This is the hard lower half of a 52 mm pet ball, 200,000 a year, under a moulded-on soft skin of at least 1.5 mm, or 1.0 under its tread grooves, that must not peel; LEDs inside shine out through it at the equator. From the ball's centre, z up, it carries a light ring (z = -1.2 to 1.2, bore 44.9 mm) and above it screws into a 45 x 1.5 female thread that ends at z = 5.9. Inside, a core of 21.8 mm radius, 19.7 at its waist, turns on a bush 11.2 mm across and 2.7 deep with its top at z = -18.4; a pin head 8.2 mm wide reaches down to z = -22.75. The core's pinion (10 teeth, module 0.5, shift 0.3, tip radius 3.1, 8.45 mm off the axis, z = -18.0 to -14.6) drives this part at 4.4 to 1 with up to 9 mN m. Drops put 300 N across the bush or 600 N down on it.

Thread, bearing seat and gear have to be true to each other, so they are all in one moulding. Translucent ABS lets the light through and bonds with a soft skin.

The wall is 1.7 mm round the pole and thickens to 3.6 at the shoulder, with the outside at 24.3 mm radius. The ring gear has 44 teeth; its load is only 9 / 11 = 0.8 N. The gaps narrow downward, so it draws with the core. A sleeve with a 1.3 mm wall holds the bush on a ledge of about 23 mm², which sees 26 MPa at 600 N. Under the pin's head the pocket still leaves 1.25 mm of wall.

The spigot rises to z = 5.5 and is drawn plain at its major diameter, 44.7 mm; two slides form the thread. A shoulder of 24 mm radius seats the light ring. Ten holes that widen inward lock the skin like rivets.

The model, in CadQuery:

```python
"""Lower cup."""

from math import acos, cos, degrees, hypot, pi, radians, sin, sqrt, tan
import cadquery as cq

BAND_W = 2.4
RIM_Z = BAND_W / 2
DRAFT, RIB_DRAFT = 1, 0.6
LEAD_IN, ROOT_R = 0.4, 0.4
CUP_R = 24.3
CAVITY_R = 22.6
THREAD_D = 45
SPIGOT_R = THREAD_D / 2 - 0.15
SPIGOT_TOP, SPIGOT_BORE_R = 5.5, 20.45
SHOULDER_R = 24  # the band's seat
KEYS, KEY_D, KEY_TAPER = 10, 1.8, 5  # holes through which the skins lock into the cups
LOWER_KEY_R = 15.8
SLEEVE_WALL = 1.3
END_FLOAT = 0.3  # each way from the ball's centre; about half of it goes as the nylon core swells and warms
PIVOT_Z = -18.4
PIVOT_SEAT_R = 5.6
PIVOT_BUSH_H = 2.7
PIN_HEAD_D = 8.2
PIN_HEAD_T = 0.9
PIN_ROOM = 0.3
PIN_FLOAT = END_FLOAT + 0.15  # in the shut ball a second bush, in the upper half, stops the core's rise before the pin's head does
PIN_Z = PIVOT_Z - PIVOT_BUSH_H - PIN_FLOAT
MODULE, PRESSURE_ANGLE, SHIFT, BACKLASH = 0.5, 20, 0.3, 0.2
RING_TEETH = 44
RING_TIP_R = 10.66
RING_OUTER_R, RING_TOP = 13.3, -15


def leg(radius, other):
    """The second coordinate of a point on a circle about the ball's centre."""
    return sqrt(radius**2 - other**2)


def lean(height, angle=DRAFT):
    return height * tan(radians(angle))


def polar(radius, angle):
    return radius * cos(radians(angle)), radius * sin(radians(angle))


def ball_middle(start, end):
    """The middle of the arc about the ball's centre between two points of a profile."""
    x, y = start[0] + end[0], start[1] + end[1]
    scale = hypot(*start) / hypot(x, y)
    return x * scale, y * scale


def gear_outline(z, teeth, inner_r, outer_r, thickness):
    """Involute teeth of that thickness on the pitch circle, the first one on +x."""
    pitch_r, alpha = MODULE * teeth / 2, radians(PRESSURE_ANGLE)
    base_r = pitch_r * cos(alpha)

    def half_angle(r):
        roll = acos(base_r / r)
        return degrees(thickness / (2 * pitch_r) + tan(alpha) - alpha - tan(roll) + roll)

    middle_r = (inner_r + outer_r) / 2
    root, flank, tip = half_angle(inner_r), half_angle(middle_r), half_angle(outer_r)
    outline = cq.Workplane("XY", origin=(0, 0, z)).moveTo(*polar(inner_r, -root))
    for k in range(teeth):
        middle = 360 * k / teeth
        if k:
            outline = outline.lineTo(*polar(inner_r, middle - root))
        outline = (
            outline.threePointArc(polar(middle_r, middle - flank), polar(outer_r, middle - tip))
            .lineTo(*polar(outer_r, middle + tip))
            .threePointArc(polar(middle_r, middle + flank), polar(inner_r, middle + root))
        )
    return outline.close().val()


SHIFTED_TOOTH = MODULE * (pi / 2 + 2 * SHIFT * tan(radians(PRESSURE_ANGLE)))


def key_holes(circle_r):
    """Holes that widen inward, so that the skin's studs hold like rivets."""
    outer_z, length = leg(CUP_R, circle_r - KEY_D), 6
    return (
        cq.Workplane("XY", origin=(0, 0, -outer_z))
        .polarArray(circle_r, 180 / KEYS, 360, KEYS)
        .circle(KEY_D / 2 - lean(1.5, KEY_TAPER))
        .extrude(length, taper=-KEY_TAPER)
    )


def lower_cup_outside():
    """The lower cup, solid, with the shoulder for the band and the threaded spigot."""
    start, end = (0, -CUP_R), (leg(CUP_R, 7), -7)
    return (
        cq.Workplane("XZ")
        .moveTo(*start)
        .threePointArc(ball_middle(start, end), end)
        .lineTo(SHOULDER_R, -RIM_Z)
        .lineTo(SPIGOT_R, -RIM_Z)
        .lineTo(SPIGOT_R, SPIGOT_TOP - LEAD_IN)
        .lineTo(SPIGOT_R - LEAD_IN, SPIGOT_TOP)
        .lineTo(0, SPIGOT_TOP)
        .close()
        .revolve(360, (0, 0, 0), (0, 1, 0))
    )


def pivot_seat():
    """The bore for the pivot bush, without draft, the ledge that stops it, and the pocket for the pin's head."""
    ledge_z, pocket_r, floor_r = PIVOT_Z - PIVOT_BUSH_H, PIN_HEAD_D / 2 + PIN_ROOM, PIN_HEAD_T + END_FLOAT + PIN_ROOM - PIN_Z
    start, end = (0, -floor_r), (pocket_r, -leg(floor_r, pocket_r))
    profile = (
        cq.Sketch()
        .arc(start, ball_middle(start, end), end)
        .segment((pocket_r + 0.05, ledge_z))
        .segment((PIVOT_SEAT_R, ledge_z))
        .segment((PIVOT_SEAT_R, PIVOT_Z - LEAD_IN))
        .segment((PIVOT_SEAT_R + LEAD_IN, PIVOT_Z))
        .segment((0, PIVOT_Z))
        .close()
        .assemble()
        .vertices(
            cq.selectors.NearestToPointSelector((*end, 0))
            + cq.selectors.NearestToPointSelector((PIVOT_SEAT_R, ledge_z, 0))
        )
        .fillet(ROOT_R)
    )
    return cq.Workplane("XZ").placeSketch(profile).revolve(360, (0, 0, 0), (0, 1, 0))


def lower_room():
    """The room in the lower half, before the ring gear and the pivot's sleeve stand in it."""
    foot_r = SPIGOT_BORE_R - lean(16, RIB_DRAFT)
    start, end = (0, -CAVITY_R), (foot_r, -leg(CAVITY_R, foot_r))
    return (
        cq.Workplane("XZ")
        .moveTo(*start)
        .threePointArc(ball_middle(start, end), end)
        .lineTo(SPIGOT_BORE_R, SPIGOT_TOP - LEAD_IN)
        .lineTo(SPIGOT_BORE_R + LEAD_IN, SPIGOT_TOP)
        .lineTo(0, SPIGOT_TOP)
        .close()
        .revolve(360, (0, 0, 0), (0, 1, 0))
    )


def make_lower_cup():
    ring_h, root_r = 5.6, MODULE * (RING_TEETH / 2 + 1.4 + SHIFT)
    ring = (
        cq.Workplane("XY", origin=(0, 0, RING_TOP - ring_h))
        .circle(RING_OUTER_R + lean(ring_h))
        .extrude(ring_h, taper=DRAFT)
    )
    outlines = []
    for down in (0, ring_h):  # the gaps narrow downward, for draft
        less = lean(down, RIB_DRAFT)
        outlines.append(
            gear_outline(RING_TOP - down, RING_TEETH, RING_TIP_R - less, root_r + 0.03 - less, SHIFTED_TOOTH + BACKLASH - 2.2 * less)
        )
    gaps = cq.Workplane(obj=cq.Solid.makeLoft(outlines, True))
    sleeve = (  # the pivot's sleeve
        cq.Workplane("XY", origin=(0, 0, PIVOT_Z - ring_h))
        .circle(PIVOT_SEAT_R + SLEEVE_WALL + lean(ring_h))
        .extrude(ring_h, taper=DRAFT)
    )
    ball = cq.Workplane("XY").sphere((CUP_R + CAVITY_R) / 2)
    ring = ring.cut(gaps).union(sleeve).intersect(ball)
    return (
        lower_cup_outside()
        .cut(key_holes(LOWER_KEY_R))
        .cut(lower_room())
        .union(ring)
        .cut(pivot_seat())
    )


result = make_lower_cup()
```
